- Joins a drone's side beam, front cross member, folding arm and landing leg at the front left corner.
- Datum: the block's foot, at the cross member's centre plane and the beam's inner face; x forward, y outboard, z up.
- Beam: 25 wide, 60 high, at y 0 to 25, centred at z 44, falling 10° forward; it ends by x 23.2. M6 clearance holes at (x, z) (12.8, 59), (6.9, 25.5), (-1, 61.4), (-6.9, 27.9). A 25 mm hole in its outer wall, centred at (-28, 42.8), takes the arm's leads.
- Cross member: 40 × 60 box along y, centred at x 0, z 44, ending at y -17. It has 8 mm pin holes at y -28 and -64, with M6 clearance holes 21 above and below.
- Arm: its axis meets its seat at (-8, 55, 39), 33.7° forward of outboard. Spigot 25, four M6 on a 42 circle, leaning 14° aft.
- Leg plate under z 0: M6 at (-26, -8), (25.5, -26), (-11.3, 50).
- Nose deck on plane x 31: M5 at y -47, z 36 and 52.
- Antenna bracket on the same plane: M4 at y -15 and 17, z 30.
- Load: 500 N upward, 752 out along the arm.
- Outdoors; 2,000 a year.

The arm brings 500 N × 0.752 m = 376 N m into this corner, and three members meet here in plan. All their seats can be drawn in one plan view, so I extrude that section in 6061-T6, saw it to 88 mm, mill the slot and the fork to width and drill the rest.

One slot takes the beam and one fork the cross member, each with 0.3 mm of play in all. Extruded gaps this deep can be over 0.5 mm out, so the die leaves both 2 mm narrow, and I mill them from their open ends to 0.3 mm over the members as delivered. The slot is vertical and the beam slopes, but over the slot's length the beam needs only about 71 mm of height, so it stays inside the 88 mm. An 8 mm cheek separates the two.

The fork's front wall is 10.85 mm thick, enough for M6 threads. The rear wall is 4.85 mm and has clearance holes. Pins through both walls carry the moment by their form.

The slanted face is 68 mm wide and square to the arm. A 25 mm bore takes the spigot and lets the arm's leads into the beam. Anodising protects the block outdoors.

The model, in CadQuery:

```python
"""Corner block front left.

The solid's origin is the brief's datum, but x runs aft and y inboard: the brief's axes turned half round z.
BEAM_Z, CROSS_X, ROOT_X and the like count from the aircraft's own origin.
"""

import math
import cadquery as cq

FRONT, REAR, LEFT, RIGHT = -1, 1, -1, 1
BEAM_PITCH, BEAM_Z = 10, 553  # the beams rise toward the tail; height of their middle at x = 0
BEAM_Y = 165
BEAM_W = 25
BEAM_RAIL_AT = 17
CROSS_X = {FRONT: 312, REAR: 282}
CROSS_W = 40
CROSS_ROWS = (101, 137)
CROSS_PIN_D = 8
CROSS_BOLTS = [(y, z) for y in CROSS_ROWS for z in (-21, 21)]
CORNER_BOLTS = {FRONT: (-10, 4), REAR: (-10, 10)}  # along the beam from the cross member, clear of the cable duct
CORNER_FOOT = {FRONT: 454, REAR: 545}
CORNER_H, CORNER_OUT, CORNER_IN, CORNER_CHEEK, CORNER_FORK_Y, CORNER_FACE, CORNER_TAPER = 88, 31, 25, 8, 94, 34, 17
SLIP = 0.15  # play on each side of an extrusion in its fork
ROOT_X, ROOT_Y = {FRONT: 304, REAR: 251}, 220
ARM_Z = {FRONT: 493, REAR: 581}
ARM_SWEEP = {FRONT: 33.7, REAR: 38.8}
HINGE_ROLL = {FRONT: -14, REAR: 29}  # the front arms fold low and the rear ones over them
ROOT_L = 50
ROOT_PCD = 42
ROOT_PILOT = 25
DECK_SCREW_Y = 118
ANTENNA_Y = 166
ANTENNA_Z = {FRONT: 456, REAR: 548}
PITCH = {2: 0.4, 3: 0.5, 4: 0.7, 5: 0.8, 6: 1, 8: 1.25, 10: 1.5, 12: 1.75}
CLEAR = {3: 3.4, 4: 4.5, 5: 5.5, 6: 6.6, 8: 9, 10: 11}
UP = (0, 0, 1)


def sin(degrees):
    return math.sin(math.radians(degrees))


def cos(degrees):
    return math.cos(math.radians(degrees))


def tan(degrees):
    return math.tan(math.radians(degrees))


def circle_of(count, pcd, first=45):
    return [(pcd / 2 * cos(first + k * 360 / count), pcd / 2 * sin(first + k * 360 / count)) for k in range(count)]


def outline(points):
    """A closed wire through corners (x, y, radius)."""
    corners = []
    for before, here, after in zip(points[-1:] + points[:-1], points, points[1:] + points[:1]):
        tip, radius = cq.Vector(here[:2]), here[2]
        into, out = (tip - cq.Vector(before[:2])).normalized(), (cq.Vector(after[:2]) - tip).normalized()
        turn = math.atan2(into.cross(out).z, into.dot(out))
        inward = (out - into).normalized()
        run = radius * abs(math.tan(turn / 2))
        corners.append((tip - into * run, tip + inward * (radius / math.cos(turn / 2) - radius), tip + out * run))
    start = corners[-1][2]
    wire = cq.Workplane("XY").moveTo(start.x, start.y)
    for first, middle, last in corners:
        wire = wire.lineTo(first.x, first.y).threePointArc((middle.x, middle.y), (last.x, last.y))
    return wire.close()


def hole(at, along, d, depth, tap=0, tap_depth=0):
    """A drilled hole with its point; a thread stands at its major diameter."""
    r, thread_r = d / 2, tap / 2
    mouth = [(thread_r, 0), (thread_r, tap_depth), (r, tap_depth)] if tap else [(r, 0)]
    bit = (
        cq.Workplane("XZ")
        .polyline([(0, 0), *mouth, (r, depth), (0, depth + r / tan(59))])
        .close()
        .revolve(360, (0, 0, 0), (0, 1, 0))
    )
    return bit.val().moved(cq.Location(cq.Plane(at, normal=along)))


def tapped(at, along, size, length):
    return hole(at, along, round(size - PITCH[size], 1), length + 3 * PITCH[size], tap=size, tap_depth=length)


def tapped_through(at, along, size, wall):
    return tapped(at, along, size, math.ceil(wall + 2.1 * PITCH[size]))


def spot(place, *point):
    return (place * cq.Location(cq.Vector(*point))).toTuple()[0]


def way(place, *direction):
    return cq.Vector(spot(place, *direction)) - cq.Vector(spot(place, 0, 0, 0))


def beam_height(x):
    return BEAM_Z + x * tan(BEAM_PITCH)


def beam_frame(side):
    return cq.Location(cq.Vector(0, side * BEAM_Y, BEAM_Z), cq.Vector(0, 1, 0), -BEAM_PITCH)


def corner_frame(end, side):
    return cq.Location(cq.Vector(end * CROSS_X[end], side * BEAM_Y, CORNER_FOOT[end]))


def arm_frame(end, side):
    return cq.Location(cq.Plane((end * ROOT_X[end], side * ROOT_Y, ARM_Z[end]), (end * sin(ARM_SWEEP[end]), side * cos(ARM_SWEEP[end]), 0), UP))


def hinge_frame(end, side):
    """x along the arm from the hinge's split, y toward its pin, z along the pin."""
    roll = HINGE_ROLL[end] if end == side else 180 - HINGE_ROLL[end]
    return arm_frame(end, side) * cq.Location(cq.Vector(ROOT_L, 0, 0), cq.Vector(1, 0, 0), roll)


def corner_screws(end):
    """x and z of the four screws that pass through a beam and tie both cheeks of its corner block."""
    places = [spot(beam_frame(RIGHT), end * CROSS_X[end] / cos(BEAM_PITCH) + along, 0, rail * BEAM_RAIL_AT) for along in CORNER_BOLTS[end] for rail in (-1, 1)]
    return [(x, z) for x, _, z in places]


def on_arm_face(end, across, behind=0):
    """A point of a corner block's plan: outward from the cross member, and outward from the beam's inner face."""
    sweep = ARM_SWEEP[end]
    return ROOT_X[end] - CROSS_X[end] + across * cos(sweep) - behind * sin(sweep), ROOT_Y - BEAM_Y - across * sin(sweep) - behind * cos(sweep)


def leg_screws(end):
    return [(-26, -8), (25.5, -26), on_arm_face(end, 0, 6)]


def corner_section(end, side):
    """One fork takes the beam, one the cross member, and the slanted face the arm."""
    slot, fork, tip = BEAM_W + 2 * SLIP, CROSS_W / 2 + SLIP, CORNER_FORK_Y - BEAM_Y
    flank = (on_arm_face(end, -CORNER_FACE)[1] - slot - 4) / cos(ARM_SWEEP[end] - CORNER_TAPER)
    heel = on_arm_face(end, flank * sin(CORNER_TAPER) - CORNER_FACE, flank * cos(CORNER_TAPER))
    plan = [(*on_arm_face(end, -CORNER_FACE), 2), (*on_arm_face(end, CORNER_FACE), 2), (CORNER_OUT, slot + 5, 3), (CORNER_OUT, tip, 2), (fork, tip, 1), (fork, -CORNER_CHEEK, 1), (-fork, -CORNER_CHEEK, 1), (-fork, tip, 1),
            (-CORNER_IN, tip, 1), (-CORNER_IN, -22, 3), (-32, -14, 3), (-32, 0, 1), (24, 0, 0.5), (24, slot, 0.5), (heel[0], slot, 1), (*heel, 1)]
    return outline([(end * x, side * y, r) for x, y, r in plan])


def corner_holes(end, side):
    local = corner_frame(end, side).inverse
    hinge, middle = local * hinge_frame(end, side), beam_height(end * CROSS_X[end]) - CORNER_FOOT[end]
    inward, back, wall = way(hinge, -1, 0, 0), (-end, 0, 0), CORNER_OUT - CROSS_W / 2 - SLIP
    holes = [hole(spot(hinge, -ROOT_L, 0, 0), inward, ROOT_PILOT, 50)]
    holes += [tapped(spot(hinge, -ROOT_L, y, z), inward, 6, 10.6) for y, z in circle_of(4, ROOT_PCD)]
    holes += [hole(spot(local, x, side * (BEAM_Y - CORNER_CHEEK), z), (0, side, 0), CLEAR[6], CORNER_CHEEK + 1) for x, z in corner_screws(end)]
    holes += [tapped(spot(local, x, side * (BEAM_Y + BEAM_W + 2 * SLIP), z), (0, side, 0), 6, 10 if x > CROSS_X[REAR] else 8.3) for x, z in corner_screws(end)]
    for y, z in ((side * (y - BEAM_Y), middle + z) for y, z in CROSS_BOLTS):
        holes += [hole((-end * CORNER_IN, y, z), (end, 0, 0), CLEAR[6], 6), tapped_through((end * CORNER_OUT, y, z), back, 6, wall)]
    holes += [hole((end * CORNER_OUT, side * (y - BEAM_Y), middle), back, CROSS_PIN_D, CORNER_OUT + CORNER_IN + 1) for y in CROSS_ROWS]
    holes += [tapped_through((end * CORNER_OUT, side * (DECK_SCREW_Y - BEAM_Y), middle + dz), back, 5, wall) for dz in (-8, 8)]
    holes += [tapped_through((end * CORNER_OUT, side * (ANTENNA_Y - BEAM_Y + dy), ANTENNA_Z[end] - CORNER_FOOT[end] + 28), back, 4, wall) for dy in (-16, 16)]
    return holes + [tapped((end * x, side * y, 0), UP, 6, 12) for x, y in leg_screws(end)]


end = FRONT
side = LEFT

block = corner_section(end, side).extrude(CORNER_H)
for bit in corner_holes(end, side):
    block = block.cut(bit)

result = block
```
